This is the body of a fanless servo motor, 4,000 a year. It joins two end shields 140 mm apart and holds a steel stator stack, 155 mm across and 74 long, that starts 12 mm behind the front end and must not turn under 45 N m at up to 130 C. Each shield has a round register of 165.96 mm, 7 long, with a 2 mm O-ring that seals against the body's bore. Seen from the rear, with x to the right and y up, four M10 screws enter from the front at (-45, 80) and its quarter turns, four M8 from the rear at (±80, ±45), and a 5 mm dowel stands at (45, 80) at each end. A 5 x 5 key, half sunk in the stack at 30 degrees, sets its angle. The body must stay within 200 mm square and leave a straight path for a key to four M10 heads, 16 mm across, on a 200 mm circle at the diagonals.

Both ends need screws round the same bore, so one section can serve the whole length: an extrusion in 6063-T6, sawn and bored. It is a 178 mm cylinder with four flat sides whose corners are lobes round the screws. Between lobes the radius is 89 mm, 3 mm inside the M10 heads.

The stack is held by shrinkage. Its seat is 154.70 mm, 0.30 tight; aluminium outgrows steel by 0.0018 mm/K on 155 mm, so the nominal grip lasts to about 187 C. The loosest fit, 0.23 mm, lasts to about 148 C even if the housing gets as hot as the stack, and it nearly does, as most of the stack's heat leaves through it. With a seat of 154.75 mm the loosest fit would be 0.18 mm and let go near 120 C, 10 K short of the need. At 130 C the loosest fit still has 0.03 mm, which presses with about 1.5 MPa on 36,000 mm2; at a friction of 0.1 and a radius of 77.5 mm that holds about 400 N m against the 45. The tightest, 0.39 mm, pulls the wall to about 130 MPa, where 6063-T6 yields at 160 or more. This still needs a hot test. The extruded 152 mm bore stays in front of the seat as a shoulder. The keyway has 0.3 mm of play, as the key only sets the angle.

The 166 mm registers are bored after shrinking, which would distort them. Grooves up to 6 mm deep add surface for still air, and their floors keep near the 89 mm radius, so the wall under them stays about 11.4 mm over the stack.

The part in CadQuery (millimetres):

```python
"""Housing."""

import math
import cadquery as cq

HALF = 89
LOBE_X, LOBE_Y, LOBE_R = 45, 80, 9
FLANK = LOBE_X + LOBE_R
ROOT_R = 3
GROOVE_FIRST, GROOVE_PITCH, GROOVE_W = 19, 6, 3.8
GROOVE_DEPTHS = (2, 3.5, 5, 6)
GROOVE_R = 0.8
MARK_Y, MARK_W, MARK_DEPTH = 77, 4, 0.5
FRONT_L = 34
HOUSING_L = 140
HOUSING_Z = FRONT_L
LEAD = 0.5
REGISTER_D = 166
REGISTER_L = 7
DOWEL_SEAT = 4.98
DOWEL_DEPTH = 7
RAW_BORE, MOUTH_FLARE, MOUTH_L = 152, 0.8, 1.5
STATOR_SHRINK = 0.3  # 0.23 to 0.39 over the tolerances: the loosest still grips at 130 C
STATOR_KEY, STATOR_KEY_PLAY = (5, 5, 56), 0.3  # DIN 6885 A; it only sets the stack's angle, and carries no torque
FRONT_THREAD_L, REAR_THREAD_L = 23, 20
STACK_Z = 46
STATOR_D = 155
SLOTS = 9
PITCH = {4: 0.7, 5: 0.8, 6: 1, 8: 1.25, 10: 1.5, 14: 2}


def four(x, y):
    return [(x, y), (-x, y), (-x, -y), (x, -y)]


def lean(length, angle):
    return length * math.tan(math.radians(angle))


QUARTERS = (0, 90, 180, 270)
FRONT_SCREWS = [(-LOBE_X, LOBE_Y), (-LOBE_Y, -LOBE_X), (LOBE_X, -LOBE_Y), (LOBE_Y, LOBE_X)]
REAR_SCREWS = four(LOBE_Y, LOBE_X)
DOWEL_AT = (LOBE_X, LOBE_Y)
TOOTH_ANGLES = [30 + 360 * k / SLOTS for k in range(SLOTS)]


def turned(points):
    """Half a section (radius, z), revolved about Z."""
    return cq.Workplane("XZ").polyline(points).close().revolve(360, (0, 0, 0), (0, 1, 0))


def lobed():
    """The body's section, over the housing's length."""
    waist = cq.Workplane("XY").circle(HALF).extrude(HOUSING_L)
    waist = waist.intersect(cq.Workplane("XY").rect(2 * LOBE_Y, 2 * LOBE_Y).extrude(HOUSING_L))
    upright = cq.Workplane("XY").rect(2 * FLANK, 2 * HALF).extrude(HOUSING_L).edges("|Z").fillet(LOBE_R)
    across = cq.Workplane("XY").rect(2 * HALF, 2 * FLANK).extrude(HOUSING_L).edges("|Z").fillet(LOBE_R)
    return (
        waist.union(upright.union(across))
        .edges("|Z")
        .filter(lambda e: abs(math.hypot(e.Center().x, e.Center().y) - HALF) < 0.01)
        .fillet(ROOT_R)
    )


def drilled(d, depth, thread=0, thread_depth=0):
    """A blind hole downward from z = 0 with the drill's point; a thread is drawn at its major diameter."""
    mouth = [(thread / 2, 0), (thread / 2, -thread_depth), (d / 2, -thread_depth)] if thread else [(d / 2, 0)]
    return turned([(0, 0), *mouth, (d / 2, -depth), (0, -depth - lean(d / 2, 20))])


def tap_drill(thread):
    return round(thread - PITCH[thread] + 0.02, 1)


def tapped(thread, depth):
    return drilled(tap_drill(thread), depth + 3 * PITCH[thread], thread, depth)


def from_rear(hole, place):
    return hole.translate((*place, HOUSING_L))


def from_front(hole, place):
    return hole.rotate((0, 0, 0), (1, 0, 0), 180).translate((*place, 0))


def stator_keyway(play):
    """The room of the key that lies half in the stator and half in the housing, behind the first tooth."""
    width, height, _ = STATOR_KEY
    return (
        cq.Workplane("XY")
        .center(STATOR_D / 2, 0)
        .rect(height + 2 * play, width + play)
        .extrude(HOUSING_L)
        .edges("|Z")
        .fillet(0.4)
        .rotate((0, 0, 0), (0, 0, 1), TOOTH_ANGLES[0])
    )


def is_crest(edge):
    x, y = abs(edge.Center().x), abs(edge.Center().y)
    return abs(max(x, y) - HALF) < 0.01 and min(x, y) < LOBE_X - 1


def housing_profile():
    body = lobed()
    for k, depth in enumerate(GROOVE_DEPTHS):
        for side in (1, -1):
            x = side * (GROOVE_FIRST + k * GROOVE_PITCH)
            groove = (
                cq.Workplane("XY")
                .center(x, HALF + (1 - depth) / 2)
                .rect(GROOVE_W, depth + 1)
                .extrude(HOUSING_L)
                .edges("|Z and <Y")
                .fillet(GROOVE_R)
            )
            for angle in QUARTERS:
                body = body.cut(groove.rotate((0, 0, 0), (0, 0, 1), angle))
    body = body.edges("|Z").filter(is_crest).fillet(GROOVE_R)
    # A shallow groove along one lobe
    mark = (
        cq.Workplane("XY")
        .center(-FLANK, MARK_Y)
        .rect(2 * MARK_DEPTH, MARK_W)
        .extrude(HOUSING_L)
        .edges("|Z")
        .fillet(0.4)
    )
    bore = cq.Workplane("XY").circle(RAW_BORE / 2).extrude(HOUSING_L)
    return body.cut(mark).cut(bore).cut(stator_keyway(STATOR_KEY_PLAY))


register, seat, shoulder, deep = REGISTER_D / 2, (STATOR_D - STATOR_SHRINK) / 2, STACK_Z - HOUSING_Z, REGISTER_L + 1
housing = housing_profile()
# Registers as they are bored after shrinking, and the stator's seat with its shoulder
housing = housing.cut(turned([(0, 0), (register + MOUTH_FLARE, 0), (register, MOUTH_L), (register, deep), (0, deep)]))
housing = housing.cut(turned([
    (0, shoulder), (seat, shoulder), (seat, HOUSING_L - deep - 2), (seat + LEAD, HOUSING_L - deep), (register, HOUSING_L - deep),
    (register, HOUSING_L - MOUTH_L), (register + MOUTH_FLARE, HOUSING_L), (0, HOUSING_L),
]))
for place in FRONT_SCREWS:
    housing = housing.cut(from_front(tapped(10, FRONT_THREAD_L), place))
for place in REAR_SCREWS:
    housing = housing.cut(from_rear(tapped(8, REAR_THREAD_L), place))
dowel_hole = drilled(DOWEL_SEAT, DOWEL_DEPTH)
housing = housing.cut(from_front(dowel_hole, DOWEL_AT)).cut(from_rear(dowel_hole, DOWEL_AT))

result = housing
```
